Between two columns of boxes in an open freezer rack stands an upright that carries shelves on both sides, 15 N in all. Its mid-plane is x = 0, the floor is z = 0 and the open front is y = -70. The floor is flat from y = -68.8 to 58.4; behind that it falls away at 10°.

Columns repeat every 137.25 mm, and the shelves in them are 136.65 mm wide. They have 12 mm high side flanges, with undersides at z = 55.3, 110.3 and 165.3. The roof's underside is at z = 222, but from y = -70 to -62 its folded front edge hangs down to z = 220.2. A flat strip, reaching 13 mm to each side, stands behind the upright with its front face at y = 68.8.

Boxes slide in over the floor on both sides, and each must find a stop at the rear corner beside this upright. The rack works at -80 °C and is washed. The yearly need is 6,000.

The pitch less the shelf width leaves 0.6 mm, so the web is 0.6 mm sheet. Stainless 304 suits the cold and the washing. It is laser cut and folded on the brake.

All three flanges are 13 mm wide. The foot and the top flange turn right and lap the floor and roof, with three spot welds each. The rear flange turns left and laps the strip. It stops the box on the left at y = 68.2, while the bare half of the strip stops the one on the right at 68.8. One flange thus serves two columns.

The right-hand box has to pass over the foot, so the foot's front end is ground to a 15° ramp.

At the top front the web is cut down to z = 219.9, which passes 0.3 mm under the roof's fold. The top flange starts at y = -61, 1 mm behind that fold.

The part in OpenSCAD (millimetres):

```openscad
// Divider.

$fn = 96;

DEPTH = 140;
HEIGHT = 225;
THIN = 0.6;  // decks, dividers, shelves and strips
CORNER_R = 2;  // free corners of all flanges
HEM_WIDTH = 8;  // folded under along the front edge
HEM_HEIGHT = 4 * THIN;  // open, since the brake folds 304 no tighter than one thickness
UPRIGHT_HEIGHT = HEIGHT - HEM_HEIGHT - THIN;
DIVIDER_DEPTH = DEPTH - 2 * THIN;
TAB_WIDTH = 13;  // foot tab, top tab and rear stop
FOOT_FRONT = 2 - DEPTH / 2;  // the foot tab lies on the flat of the floor
FOOT_REAR = 57;
RAMP_ANGLE = 15;  // a box rides up the foot tab's front end, which is ground to just short of the web
RAMP_GAP = 0.2;
NECK_Y = HEM_WIDTH + 1 - DEPTH / 2;  // the top tab begins behind the open hem
SHOULDER = UPRIGHT_HEIGHT - 2.1;  // passes 0.3 under the top hem
DIMPLE_D = 3;
DIMPLE_DEPTH = 0.1;
WELD_OFFSET = 7.5;  // from the sheet beside the lap: room for an electrode of 13
TAB_WELD_PITCH = 53;
TAB_WELD_Y = -2;

thickness = THIN;
depth = DIVIDER_DEPTH;
bend = 2 * thickness;
front = -DEPTH / 2;
rear = depth - DEPTH / 2 - bend;
top = UPRIGHT_HEIGHT - bend;
eps = 0.01;

// A weld dimple, to be sunk into a face at z = 0.
module dimple() {
    cylinder(d = DIMPLE_D, h = 2 * DIMPLE_DEPTH, center = true);
}

// A right-angled bend and its leg. It leaves the edge of a sheet along +y, turns to +x, and is centred in z.
// A tongue of eps reaches back into the sheet.
module flange(thickness, width, length) {
    difference() {
        linear_extrude(length, center = true)
            translate([1.5 * thickness, 0]) {
                intersection() {
                    difference() {
                        circle(2 * thickness);
                        circle(thickness);
                    }
                    translate([-width, 0]) square(width);
                }
                translate([0, thickness]) square([width - 2 * thickness, thickness]);
                translate([-2 * thickness, -eps]) square([thickness, eps]);
            }

        // round the free corners
        for (side = [0, 1])
            mirror([0, 0, side])
                translate([width - thickness / 2 - CORNER_R, 0, length / 2 - CORNER_R])
                    rotate([90, 0, 0])
                        linear_extrude(5 * thickness, center = true)
                            difference() {
                                square(CORNER_R + eps);
                                circle(CORNER_R);
                            }
    }
}

module web() {
    rotate([90, 0, 90])
        linear_extrude(thickness, center = true)
            polygon([
                [front, bend], [rear, bend], [rear, top],
                [NECK_Y, top], [NECK_Y, SHOULDER], [front, SHOULDER]
            ]);
}

module foot_tab() {
    translate([0, (FOOT_FRONT + FOOT_REAR) / 2, bend])
        rotate([-90, 0, 0])
            flange(thickness, TAB_WIDTH, FOOT_REAR - FOOT_FRONT);
}

module top_tab() {
    translate([0, (NECK_Y + rear) / 2, top])
        rotate([90, 0, 0])
            flange(thickness, TAB_WIDTH, rear - NECK_Y);
}

module stop() {
    translate([0, rear, UPRIGHT_HEIGHT / 2])
        rotate([0, 180, 0])
            flange(thickness, TAB_WIDTH, top - bend);
}

// What is ground off the front end of the foot tab.
module ramp() {
    translate([thickness / 2 + RAMP_GAP, 0, 0])
        rotate([90, 0, 90])
            linear_extrude(TAB_WIDTH)
                polygon([
                    [FOOT_FRONT - eps, -eps * tan(RAMP_ANGLE)],
                    [FOOT_FRONT + bend / tan(RAMP_ANGLE), bend],
                    [FOOT_FRONT - eps, bend]
                ]);
}

difference() {
    union() {
        web();
        foot_tab();
        top_tab();
        stop();
    }
    ramp();
    for (i = [-1 : 1])
        translate([WELD_OFFSET, TAB_WELD_Y + i * TAB_WELD_PITCH, thickness])
            dimple();
}
```
